A lever swings a ball beside the robot's neck; this part turns that into a turn of the head. Pupils will hold or twist the head, so the drive must give way at some tens of N mm, unharmed, and find its place again. Turning the head takes less than 1 N mm.

Datum: the lower end face of the neck, on its upright axis. The neck's foot is 4.4 mm across, with one flat 1.75 mm from the axis on the side away from the ball. It runs up 12.8 mm to a shoulder. A 6 mm washer-head screw in the end face closes it from below. Stops let the head turn 40° to each side, 2° farther than the ball turns this part.

The ball is 4.2 mm across. Its centre passes 7.5 mm beside the axis, travels 5.9 mm fore and aft, and lies between 1 and 2.5 mm above the datum.

One per robot, 20,000 a year; indoors, not greased.

Giving way and returning calls for a spring, and acetal lets the fork be its own. The hub is 8 mm across and 12.4 mm high, which leaves 0.4 mm of play between washer and shoulder. Two slits free a tongue 3 mm wide and 8.9 mm long, whose pad stands 0.05 mm inside the neck's flat. The bore is 4.5 mm wide there, and its play of 0.05 mm to each side takes that up, so the pad lies on the flat almost without load. That is enough: the neck can't turn in the fork without pushing the pad out.

If the head is held, the neck's round side pushes the pad out by 2.2 - 1.7 - 0.05 = 0.45 mm. The tongue leans out as it bends, so the pad bears on its lower edge, 6.9 mm above the root. The tongue is about 1.65 mm thick but curved, and its inner corners lie 1.3 mm from the neutral axis at the root, so it strains by 3 x 1.3 x 0.45 / 6.9² = 3.7 %. Acetal that is bent often bears 2 to 4 %, depending on its grade, so there is little to spare at best: it must be a tough grade, and the test must repeat the slip many times to show that the tongue stays unharmed. The estimated slip is at 20 N mm, to be tested. Friction on the round side carries the head along with the fork until the head meets its stop at 40°. The fork turns on to 38°, so the flat comes round again and the pad drops back.

The prongs are 3 mm high, so the ball's centre stays between them over its whole swing. They reach 11.5 mm, past the ball's farthest 9.5 mm, and their 4.7 mm gap leaves 0.5 mm of play.

The bore is cored from both ends, and the slits from above.

The part in FreeCAD (millimetres):

```python
"""Neck fork. z = 0 is its lower face, drawn 0.2 mm above the datum, the neck's end face; the ball lies toward -y."""

import math
import FreeCAD as App
import Part
from FreeCAD import Vector

DRAFT = 1
FINE_DRAFT = 0.6
PLAY = 0.2
CLOSE_PLAY = 0.1
LEAD_IN = 0.3
NECK_BOSS_FOOT = 106
NECK_FOOT = 93
NECK_KEY_D = 4.4
FORK_HUB = 8
FORK_REACH = 11.5
FORK_T = 3
FORK_PRONG = 3.5
FORK_GAP = 4.7
FORK_H = NECK_BOSS_FOOT - NECK_FOOT - 3 * PLAY
FORK_BORE = NECK_KEY_D + CLOSE_PLAY
CLUTCH_ROOT, CLUTCH_W, CLUTCH_SLIT, CLUTCH_PAD, CLUTCH_GRIP = 3.5, 3, 1.2, 2, 0.05
ROOT_D = 4.5
ROOT_FLAT = 1.8


def outline(corners, z, inset=0):
    """A closed wire at height z through clockwise corners (x, y) or (x, y, radius), moved inward by inset."""
    points = [Vector(c[0], c[1], z) for c in corners]
    stops = []
    for i, (point, corner) in enumerate(zip(points, corners)):
        before = (point - points[i - 1]).normalize()
        after = (points[(i + 1) % len(points)] - point).normalize()
        inward = Vector(before.y + after.y, -before.x - after.x, 0) * (1 / (1 + before.dot(after)))
        tip = point + inward * inset
        if len(corner) == 2:
            stops.append((tip, None, tip))
            continue
        # the inset shrinks outer corner radii and enlarges inner ones
        side = 1 if before.cross(after).z < 0 else -1
        radius = corner[2] - side * inset
        centre = point + inward * (side * corner[2])
        length = radius * math.tan(before.getAngle(after) / 2)
        middle = centre + (tip - centre).normalize() * radius
        stops.append((tip - before * length, middle, tip + after * length))
    edges = []
    for i, (start, middle, end) in enumerate(stops):
        if middle is not None:
            edges.append(Part.Arc(start, middle, end).toShape())
        edges.append(Part.LineSegment(end, stops[(i + 1) % len(stops)][0]).toShape())
    return Part.Wire(edges)


def both_sides(*corners):
    return [*corners, *[(-x, *rest) for x, *rest in reversed(corners)]]


def drafted(corners, root, tip, draft=DRAFT):
    """A prism that narrows from root to tip."""
    inset = abs(tip - root) * math.tan(math.radians(draft))
    return Part.makeLoft([outline(corners, root), outline(corners, tip, inset)], True, True)


def boss(d, length, draft=DRAFT):
    """A round boss or cored hole that narrows upward from z = 0."""
    return Part.makeCone(d / 2, d / 2 - length * math.tan(math.radians(draft)), length)


CLUTCH_FACE = ROOT_FLAT + (NECK_KEY_D - ROOT_D) / 2 - CLUTCH_GRIP

back, under = FORK_BORE / 2 + 2 * LEAD_IN, FORK_H - CLUTCH_PAD
half = FORK_GAP / 2 + FORK_PRONG
prongs = both_sides(
    (FORK_HUB / 2 - 0.5, 0),
    (half, -FORK_HUB / 2, 2),
    (half, -FORK_REACH, 0.7),
    (FORK_GAP / 2, -FORK_REACH, 0.7),
    (FORK_GAP / 2, -FORK_HUB / 2 - 1, 0.5),
)
fork = drafted(prongs, 0, FORK_T)
fork = fork.fuse(boss(FORK_HUB, FORK_H, FINE_DRAFT)).removeSplitter()

# The fork's bore under its pad
fork = fork.cut(boss(FORK_BORE + PLAY, under, FINE_DRAFT))

# The bore through the pad, with a lead-in at the mouth
fork = fork.cut(Part.makeCylinder(FORK_BORE / 2, CLUTCH_PAD, Vector(0, 0, under)))
fork = fork.cut(Part.makeCone(FORK_BORE / 2, FORK_BORE / 2 + LEAD_IN, LEAD_IN, Vector(0, 0, FORK_H - LEAD_IN)))

pad_w = CLUTCH_W + CLUTCH_SLIT
pad = [
    (back, FORK_H),
    (CLUTCH_FACE + LEAD_IN, FORK_H),
    (CLUTCH_FACE, FORK_H - 2 * LEAD_IN),
    (CLUTCH_FACE, under),
    (back, under),
    (back, FORK_H),
]
pad = Part.Face(Part.makePolygon([Vector(-pad_w / 2, y, z) for y, z in pad])).extrude(Vector(pad_w, 0, 0))
fork = fork.fuse(pad).removeSplitter()

near = FORK_HUB / 2 - 1 - (FORK_HUB / 2 + 1) / 2
far = near + FORK_HUB / 2 + 1
for x in (-pad_w / 2, pad_w / 2):
    left, right = x - CLUTCH_SLIT / 2, x + CLUTCH_SLIT / 2
    slit = [(left, near), (left, far), (right, far), (right, near)]
    fork = fork.cut(drafted(slit, FORK_H, CLUTCH_ROOT, FINE_DRAFT))

result = fork.removeSplitter()
Part.show(result)
```
